Pallets of 30 kg arrive at 0.2 m/s, raised above a line's outer rail, and run against two metal fingers, while the belts under them push on with up to 0.25 x 30 x 9.81 = 74 N. Design the pad that goes on each finger.

Horizontal sizes count inward from the rail's outer face, heights from the raised pallet's underside. The finger is 20 mm wide and 2 mm thick at the top; its front lies 1 mm outside the rail's face, above a ledge at -2 mm, and it ends at +10 mm. The pallet must stop 7.5 mm inward. Below, a guide lip reaches up to -3 mm, with its edge 6.5 mm inward. Other pallets travel along the line at the lower level, guided by that lip, and brush past the pad sideways from either end; they must not catch. One pad may have to take the whole blow, at no more than 600 N. 400 a year.

The blow is 0.5 x 30 x 0.2² = 0.6 J. While the pad gives 3.4 mm, the belts add 74 N x 3.4 mm = 0.25 J, which makes 0.85 J. The finger bends and takes about 0.1 J, and the pad has 8.5 mm between finger and pallet to absorb the rest. NBR of 70 Shore A should squeeze by about 3.4 mm at 560 N if one pad takes it all, which is an estimate to be tested.

The shape is the same at every height, so it is cut by water jet from 12 mm sheet, with no mould; a laser would char rubber this thick. Twelve millimetres fill the finger from ledge to top and clear the guide lip by 1 mm.

The pad is 26 mm wide. Two ears reach round the 20 mm finger to its back, so a sideways brush can't push it off; their mouth widens to 21 mm for fitting. The open mouth doesn't grip, so the pad is glued to the finger's front, which is left unpainted, with toughened cyanoacrylate. The stopping face is 14 mm wide. On each side a ramp falls back 2 mm over 6 mm, so the pad's ends lie 1 mm behind the lip's edge and a passing pallet slides up the ramp.

The part in CadQuery (millimetres):

```python
"""Stop buffer. Of 70 Shore A; it stands on the finger's ledge, and its ears reach round the finger's sides.

x = 0 is the rail's outer face and x counts outward, so sizes inward are negative; y runs along the rail;
z = 0 is the ledge, 2 below the raised pallet's underside.
"""

import cadquery as cq

TRACK = 320
RAIL_W = 45
RAIL_Y = (TRACK + 15 - RAIL_W) / 2
END_STOP_X = RAIL_Y + RAIL_W / 2
END_STOP_W = 20
END_STOP_TIP = 3
STOP_BUFFER_W, STOP_BUFFER_H, STOP_BUFFER_SEAT, STOP_BUFFER_LEAD = 26, 12, 1, 0.5
STOP_BUFFER_REACH = END_STOP_X - TRACK / 2  # a pallet that touches the buffers stands centred over the line
STOP_BUFFER_RAMP = (2, 6)  # its ends lie behind the guide's lip, so that pallets on the line slide past


def stop_buffer_outline():
    (rise, run), end, side = STOP_BUFFER_RAMP, STOP_BUFFER_W / 2, END_STOP_W / 2
    half = [
        (STOP_BUFFER_SEAT, side),
        (END_STOP_TIP, side + STOP_BUFFER_LEAD),
        (END_STOP_TIP, end),
        (rise - STOP_BUFFER_REACH, end),
        (-STOP_BUFFER_REACH, end - run),
    ]
    return cq.Workplane("XY").polyline(half + [(x, -y) for x, y in half[::-1]]).close()


buffer = stop_buffer_outline().extrude(STOP_BUFFER_H)

result = buffer
```
